The base of a tile cutter stands on the floor and carries the tile 23 mm up while it is scored along the centre line and snapped. Snapping presses with up to 1,300 N, 25 mm either side of the line, anywhere along the cut. From the base's centre, x along the cut: two cushion strips, 650 x 25 x 3 mm, lie at x -24, y ±19; the tile's end rests at x 305, and the 6 mm wheel runs off it and sinks, about 10 mm past it. Rail supports stand 21 mm above the floor, each with a 10 mm peg at x ±396 and two 5.5 mm screws from below at y ±22, and pull up with 1,050 N together. Arms 13 mm wide, reaching 156 mm, pivot on M4 screws at x 54, y ±66 and fold alongside. An M5 gauge screw goes at x 333, y -46. Six rubber feet need 7 mm holes. Sites are wet; 30,000 a year.

So many seats at fixed places, at 30,000 a year, call for one die-casting, in A380. The top skin is 2.8 mm thick, and 1.8 mm under the strips. Bending is taken by ribs below it, 16 mm deep: three run the full length, and four more stiffen the stretch where the tile is snapped.

The ridge rises to 23 mm, flush with the strips, which lie in seats 1 mm deep. It is the hard line that the tile breaks over. The fence is hollow to keep its walls even, and has a gap for the wheel, which runs 18 mm into it and narrows from 17 mm near the top to 12 mm at the bed. The ridge runs on into the gap, so the tile is carried to its end.

The sides step in to make room for the folded arms. Each arm turns on a 9 mm boss, which locates it before its screw does. The skirt slopes 10 degrees and the pockets 3 degrees, to leave the die. Only the M4 and M5 threads are cut afterwards.

CAD program (FreeCAD, mm):

```python
"""Base."""

import FreeCAD as App
import Part
from FreeCAD import Vector
from math import acos, asin, atan2, copysign, cos, degrees, pi, radians, sin, tan

UP = Vector(0, 0, 1)

PLAY = 0.2  # running clearance of moulded pieces
M4_D = 4
M5_D = 5
BED, PARTING, RIM = 21, 5, 2  # heights of the bed, the skirt's ledge and its lower edge
SKIRT_SLOPE, LEDGE, DRAFT = 10, 0.5, 3
BASE_END, BASE_W, BASE_CORNER, WAIST = 415, 71, 36, 53
BED_EDGE = [(-BASE_END, 59), (-137, 68), (-110, WAIST), (60, 51), (87, BASE_W), (BASE_END, BASE_W)]
FOOT_X, FOOT_Y = 387, 28  # the corner feet lie beyond these
LUG_X, LUG_CORNER, LUG_END, LUG_Z = 31, 55, 90, PARTING
POCKET_Y, POCKET_DEPTH = 42, 11
POCKETS = [[(-349, POCKET_Y), (-269, POCKET_Y), (-250, 56), (-349, 53)],
           [(-241, POCKET_Y), (-128, POCKET_Y), (-157, 59), (-223, 57)],
           [(77, POCKET_Y), (156, POCKET_Y), (180, 61), (99, 61)],
           [(184, POCKET_Y), (289, POCKET_Y), (289, 61), (208, 61)]]
HANG_HOLE, HANG_D = (382, -46), 10
WALL, POCKET_WALL, ROOT_R = 2.8, 2.5, 1
RIB_TIP, RIB_DRAFT, RIB_Z = 2, 2, RIM
CROSS_RIB_XS, CROSS_RIB_Z = (-280, -170, -60, 30, 120, 210), 9
LONG_RIBS = [((-22, 0, 22), -BASE_END - WALL, BASE_END + WALL), ((-11, 11), CROSS_RIB_XS[0], CROSS_RIB_XS[-1]), ((-41, 41), -340, 280)]
PAD_PROUD = 1
PAD_HOLE = 7
PADS = [(x, side * y) for x, y in ((-365, 48), (65, 22), (365, 48)) for side in (-1, 1)]
STRIP_L, STRIP_W, STRIP_CORNER, STRIP_X, STRIP_Y = 650, 25, 2, -24, 19
STRIP_T, SEAT_DEPTH = 3, 1
RIDGE_W, RIDGE_Z = 8, BED - SEAT_DEPTH + STRIP_T
FENCE_X, FENCE_W, FENCE_Z, GAP_W, GAP_FLOOR_W = 305, 26, 33.5, 18, 12
GAP_L, RIDGE_END = 18, FENCE_X + 10  # the ridge runs on into a slightly longer gap, to carry the tile while the wheel runs off it
WINDOW_Y, WINDOW_W = -58.5, 14
FENCE_ROOMS = [(15, 8.5), (46, 42)]  # middle and length
BACK_RIB_X, BACK_RIB_Y, BACK_RIB_W, BACK_RIB_L, BACK_RIB_Z = 328, -14, 4, 98, 37.5
TICK_PITCH, TICK_FIRST, TICK_LAST, TICK_SHORT, TICK_LONG = 5, 15, 65, 5, 9
SUPPORT_X = 384
PEG_D, PEG_H, PEG_PLAY = 10, 3, 0.1  # a peg under each support centres it on the ridge
BOLT_X = 12
BOLT_Y = 22
BOLT_SEAT_Z = 13
PEG_XS = (-SUPPORT_X - BOLT_X, SUPPORT_X + BOLT_X)
BOLTS = [(x, y) for x in PEG_XS for y in (-BOLT_Y, BOLT_Y)]
ARM_X = 54
ARM_Y = 66
SPIGOT_D, SPIGOT_H = 9, 6
CLAMP_X = 333
CLAMP_Y = -46
COLLAR_D = 10
CLAMP_SCREW_L = 10

ARMS = [(ARM_X, ARM_Y), (ARM_X, -ARM_Y)]
PEGS = [(x, 0) for x in PEG_XS]


def flare(height, angle):
    return height * tan(radians(angle))


def both_sides(points):
    return [*points, *[(x, -y) for x, y in reversed(points)]]


def cones(points, z, bottom, top, height):
    """Upright cones standing at height z, given by their radii."""
    return [Part.makeCone(bottom, top, height, Vector(x, y, z)) for x, y in points]


def polygon(points, z):
    return Part.makePolygon([Vector(x, y, z) for x, y in [*points, points[0]]])


def rect(x, y, length, width):
    """The corners of a rectangle about x, y, counterclockwise from the lower left."""
    dx, dy = length / 2, width / 2
    return [(x - dx, y - dy), (x + dx, y - dy), (x + dx, y + dy), (x - dx, y + dy)]


def rounded(corners, radii):
    """The arcs of a counterclockwise outline: centre, radius (negative if hollow), start angle and turn."""
    arcs = []
    for i, ((x, y), radius) in enumerate(zip(corners, radii)):
        x0, y0 = corners[i - 1]
        x1, y1 = corners[(i + 1) % len(corners)]
        before = Vector(x - x0, y - y0, 0).cross(UP).normalize()
        after = Vector(x1 - x, y1 - y, 0).cross(UP).normalize()
        turn = atan2(before.cross(after).z, before.dot(after))
        radius = copysign(radius, turn)
        centre = Vector(x, y, 0) - (before + after) * (radius / (1 + before.dot(after)))
        arcs.append((centre, radius, atan2(before.y, before.x), turn))
    return arcs


def rounded_rect(x, y, length, width, radius):
    return rounded(rect(x, y, length, width), [radius] * 4)


def arc_points(arcs, z, grow=0):
    """Start, middle and end of each arc at height z, with the outline offset."""
    return [
        [
            centre + Vector((radius + grow) * cos(angle), (radius + grow) * sin(angle), z)
            for angle in (start, start + turn / 2, start + turn)
        ]
        for centre, radius, start, turn in arcs
    ]


def outline(points):
    """The wire through the arcs and the straight lines between them."""
    edges = []
    for i, (start, middle, end) in enumerate(points):
        last = points[i - 1][2]
        if last.distanceToPoint(start) > 1e-6:
            edges.append(Part.LineSegment(last, start).toShape())
        if start.distanceToPoint(end) > 1e-6:
            edges.append(Part.Arc(start, middle, end).toShape())
    return Part.Wire(edges)


def drafted(arcs, z, height, draft, grow=0):
    """A solid that starts from a rounded outline at z and narrows over its height, up or down."""
    near = arc_points(arcs, z, grow)
    far = arc_points(arcs, z + height, grow - flare(abs(height), draft))
    faces = [Part.Face(outline(near)), Part.Face(outline(far))]
    for i, (centre, _, _, turn) in enumerate(arcs):
        a, b, c, d = near[i - 1][2], near[i][0], far[i][0], far[i - 1][2]
        if a.distanceToPoint(b) > 1e-6:
            faces.append(Part.Face(Part.makePolygon([a, b, c, d, a])))
        faces += Part.LineSegment(b, c).toShape().revolve(centre, UP, degrees(turn)).Faces
    return Part.makeSolid(Part.Shell(faces))


def drafted_sharp(corners, z, height, draft):
    """The same from a convex outline with sharp corners."""
    inset = flare(abs(height), draft)
    narrow = [(arc[0].x, arc[0].y) for arc in rounded(corners, [inset] * len(corners))]
    return Part.makeLoft([polygon(corners, z), polygon(narrow, z + height)], True, True)


def prism(section, start, end):
    """A prism along y, whose section is given in x and z."""
    points = [Vector(x, start, z) for x, z in [*section, section[0]]]
    return Part.Face(Part.makePolygon(points)).extrude(Vector(0, end - start, 0))


def top_edges(shape):
    return max(shape.Faces, key=lambda face: face.CenterOfMass.z).Edges


def bed_outline():
    points = both_sides(BED_EDGE)[::-1]
    return rounded(points, [BASE_CORNER if abs(x) == BASE_END else 6 for x, _ in points])


def pocket_outlines():
    plan = []
    for corners in POCKETS:
        mirrored = [(x, -y) for x, y in reversed(corners)]
        plan += [rounded(corners, [1.5] * 4), rounded(mirrored, [1.5] * 4)]
    return plan


def fence_block():
    """The fence, whose ends carry on the slope of the skirt."""
    sections = [
        polygon(
            rect(
                FENCE_X + FENCE_W / 2,
                0,
                FENCE_W - 2 * flare(z - BED, DRAFT),
                2 * (BASE_W - flare(z - BED, SKIRT_SLOPE)),
            ),
            z,
        )
        for z in (BED - WALL - 1, FENCE_Z)
    ]
    return Part.makeLoft(sections, True, True)


def ridge():
    """The ridge in four pieces, rooted in the bed: a side and a round end, and the same turned about."""
    start = STRIP_X - STRIP_L / 2 + RIDGE_W / 2
    end = RIDGE_END - RIDGE_W / 2
    slope, radius, root = 45, 3, BED - SEAT_DEPTH
    flat = RIDGE_W / 2 - flare(RIDGE_Z - BED, slope) - flare(radius, slope / 2)
    crest, shoulder, flank = [
        Vector(start, flat + radius * sin(angle), RIDGE_Z - radius + radius * cos(angle))
        for angle in (0, radians(slope / 2), radians(slope))
    ]
    straight = Part.makePolygon([
        flank,
        Vector(start, RIDGE_W / 2 + flare(BED - root, slope), root),
        Vector(start, 0, root),
        Vector(start, 0, RIDGE_Z),
        crest,
    ])
    section = Part.Face(Part.Wire([Part.Arc(crest, shoulder, flank).toShape(), *straight.Edges]))
    pieces = [
        section.extrude(Vector(end - start, 0, 0)),
        section.revolve(Vector(start, 0, 0), UP, 180),
    ]
    middle = Vector((start + end) / 2, 0, 0)
    return pieces + [piece.rotated(middle, UP, 180) for piece in pieces]


def fence_gap():
    """The notch for the wheel and for a tile's corner, with a chamfered rim."""
    sections = [
        outline(arc_points(rounded_rect(FENCE_X, 0, 2 * length, width, width / 3), z))
        for z, length, width in (
            (BED, GAP_L - 1, GAP_FLOOR_W),
            (FENCE_Z - 1, GAP_L, GAP_W - 1),
            (FENCE_Z, GAP_L + 1, GAP_W + 1),
        )
    ]
    return Part.makeLoft(sections, True, True)


def rim_gap(start, end, reach):
    section = [(start - RIM, -RIM), (end + RIM, -RIM), (end - RIM, RIM), (start + RIM, RIM)]
    return prism(section, -reach, reach)


def base_outside():
    skirt = flare(BED - PARTING, SKIRT_SLOPE)
    base = drafted(bed_outline(), PARTING, BED - PARTING, SKIRT_SLOPE, skirt)
    base = base.cut([drafted(pocket, BED, -POCKET_DEPTH, DRAFT) for pocket in pocket_outlines()])
    base = base.makeFillet(0.8, top_edges(base))

    # The band under the ledge, which widens into a lug for each arm
    band = drafted(bed_outline(), PARTING, PAD_PROUD - PARTING, 2, skirt + LEDGE)
    side = BASE_W + skirt + LEDGE
    lugs = drafted_sharp(
        both_sides([(LUG_END + 10, side), (LUG_CORNER, side), (LUG_X, WAIST)]),
        PARTING,
        PAD_PROUD - PARTING,
        2,
    )
    base = base.fuse(band.fuse(lugs).removeSplitter()).removeSplitter()

    # The rim is raised between the feet
    for x0, x1 in ((-FOOT_X, LUG_X), (LUG_END, FOOT_X)):
        base = base.cut(rim_gap(x0, x1, 2 * BASE_W))
    base = base.cut(rim_gap(-FOOT_Y, FOOT_Y, 2 * BASE_END).rotated(Vector(), UP, -90))

    # Pivot bosses for the arms
    base = base.fuse(cones(ARMS, LUG_Z, SPIGOT_D / 2, SPIGOT_D / 2 - PLAY, SPIGOT_H))

    # Seats for the strips and for the supports' pegs
    seats = [rounded_rect(STRIP_X, y, STRIP_L + 1, STRIP_W + 1, STRIP_CORNER) for y in (STRIP_Y, -STRIP_Y)]
    base = base.cut([drafted(seat, BED, -SEAT_DEPTH, SKIRT_SLOPE) for seat in seats])
    peg_r = (PEG_D + PEG_PLAY) / 2
    base = base.cut(cones(PEGS, BED - PEG_H - 0.5, peg_r - PLAY, peg_r, PEG_H + 0.5))

    # Fence with its back rib, the clamp's boss, the wheel's gap, the breaking ridge and the scale
    back_rib = rounded_rect(BACK_RIB_X, BACK_RIB_Y, BACK_RIB_W, BACK_RIB_L, 1)
    base = (
        base.fuse(fence_block())
        .removeSplitter()
        .fuse(drafted(back_rib, FENCE_Z, BACK_RIB_Z - FENCE_Z, DRAFT))
        .fuse(cones([(CLAMP_X, CLAMP_Y)], BED, COLLAR_D / 2 + 0.8, COLLAR_D / 2, BACK_RIB_Z - BED))
        .cut(fence_gap())
        .fuse(ridge())
    )
    ticks = []
    for y in range(TICK_FIRST, TICK_LAST + 1, TICK_PITCH):
        length = TICK_SHORT if y % (2 * TICK_PITCH) else TICK_LONG
        for tick_y in (y, -y):
            ticks.append(drafted_sharp(rect(FENCE_X, tick_y, 2 * length, 0.8), FENCE_Z, -0.4, SKIRT_SLOPE))
    return base.cut(ticks).removeSplitter()


def rib(foot, start, end):
    """A rib along y from the height foot up to the bed's underside, with rounded roots."""
    top = BED - WALL
    root = RIB_TIP / 2 + flare(top - foot, RIB_DRAFT)
    half = [(RIB_TIP / 2, foot), (root, top), (root + 2, top), (root + 2, top + 1)]
    body = prism([*half, *[(-x, z) for x, z in reversed(half)]], start, end)
    roots = [
        edge
        for edge in body.Edges
        if all(abs(v.Z - top) < 0.5 and abs(v.X) < root + 1 for v in edge.Vertexes)
    ]
    return body.makeFillet(ROOT_R, roots)


def fence_hollow():
    """The fence is hollow, and has a window in its face."""
    floor, rise = BED - WALL - 1, FENCE_Z - BED + 1
    middle = FENCE_X + FENCE_W / 2
    width, room_r = FENCE_W - 2 * WALL, 2
    (near_y, near_l), (far_y, far_l) = FENCE_ROOMS

    # The room next to the gap runs on behind it
    near = rounded_rect(middle, near_y, width, near_l, room_r)
    gap_r = 1.2
    behind_gap = rounded_rect(
        FENCE_X + (GAP_L + FENCE_W) / 2, GAP_W / 2, FENCE_W - GAP_L - 4.5, GAP_W - 5, gap_r
    )
    centre = behind_gap[2][0]
    right = middle + width / 2
    angle = acos((right - centre.x) / gap_r)
    near_room = drafted(
        [
            behind_gap[0],
            behind_gap[1],
            (centre, gap_r, 0, angle),
            (Vector(right, centre.y + gap_r * sin(angle), 0), 0, angle, -angle),
            near[2],
            near[3],
            near[0],
            (Vector(behind_gap[0][0].x - gap_r, near_y - near_l / 2, 0), 0, -pi / 2, -pi / 2),
        ],
        floor,
        rise,
        DRAFT,
    )

    # The window opens one of the long rooms; its outer corners lie in front of the fence
    far = rounded_rect(middle, -far_y, width, far_l, room_r)
    window = rounded_rect(FENCE_X, WINDOW_Y, FENCE_W / 2, WINDOW_W, 1)
    centre = far[0][0]
    bottom = WINDOW_Y - WINDOW_W / 2
    angle = asin((centre.y - bottom) / room_r)
    window_room = drafted(
        [
            far[1],
            far[2],
            far[3],
            (Vector(middle - width / 2, WINDOW_Y + WINDOW_W / 2, 0), 0, pi, -pi / 2),
            window[3],
            window[0],
            (Vector(centre.x - room_r * cos(angle), bottom, 0), 0, -pi / 2, angle - pi / 2),
            (centre, room_r, pi + angle, pi / 2 - angle),
        ],
        floor,
        rise,
        DRAFT,
    )
    return [
        near_room,
        near_room.mirror(Vector(), Vector(0, 1, 0)),
        drafted(rounded_rect(middle, far_y, width, far_l, room_r), floor, rise, DRAFT),
        fence_block().common(window_room),
    ]


def base_hollow():
    """The room under the bed, between ribs and bosses."""
    top = BED - WALL
    room = drafted(bed_outline(), 0, top, SKIRT_SLOPE, flare(BED, SKIRT_SLOPE) - WALL)
    pockets = [
        drafted(pocket, top, WALL - POCKET_WALL - POCKET_DEPTH, DRAFT, POCKET_WALL)
        for pocket in pocket_outlines()
    ]
    room = room.cut(pockets)
    room = room.makeFillet(ROOT_R, top_edges(room))

    for ys, start, end in LONG_RIBS:
        long_rib = rib(RIB_Z, start, end).rotated(Vector(), UP, -90)
        room = room.cut([long_rib.translated(Vector(0, y, 0)) for y in ys])
    cross_rib = rib(CROSS_RIB_Z, -BASE_W - WALL, BASE_W + WALL)
    room = room.cut([cross_rib.translated(Vector(x, 0, 0)) for x in CROSS_RIB_XS])

    return (
        room.fuse(fence_hollow())
        .cut(cones(BOLTS, BOLT_SEAT_Z, 6.3, 6.6, BED - BOLT_SEAT_Z))
        .fuse(cones(BOLTS, 0, 6.5, 6, BOLT_SEAT_Z))
        .fuse(cones(BOLTS, BOLT_SEAT_Z, 3.4, 3, BED - BOLT_SEAT_Z))
        .cut(cones(PEGS, BED - PEG_H - WALL, PEG_D / 2 + 2, PEG_D / 2 + 2.4, PEG_H + WALL))
        .cut(cones(PADS, RIB_Z, PAD_HOLE / 2 + 2, PAD_HOLE / 2 + 2.7, BED - RIB_Z))
        .fuse(cones(PADS, RIB_Z, PAD_HOLE / 2, PAD_HOLE / 2 - 0.7, top - RIB_Z))
        .fuse(cones([HANG_HOLE], top, HANG_D / 2 + PLAY, HANG_D / 2, WALL))
        .fuse(cones([(CLAMP_X, CLAMP_Y)], top, 3.5, 3, BACK_RIB_Z - CLAMP_SCREW_L - BED + WALL + 1))
        .removeSplitter()
    )


def base_casting():
    return base_outside().cut(base_hollow())


result = (
    base_casting()
    .cut([Part.makeCylinder(M4_D / 2, BED, Vector(x, y, 0)) for x, y in ARMS])
    .cut(Part.makeCylinder(M5_D / 2, BED, Vector(CLAMP_X, CLAMP_Y, BED - WALL)))
    .removeSplitter()
)
Part.show(result)
```
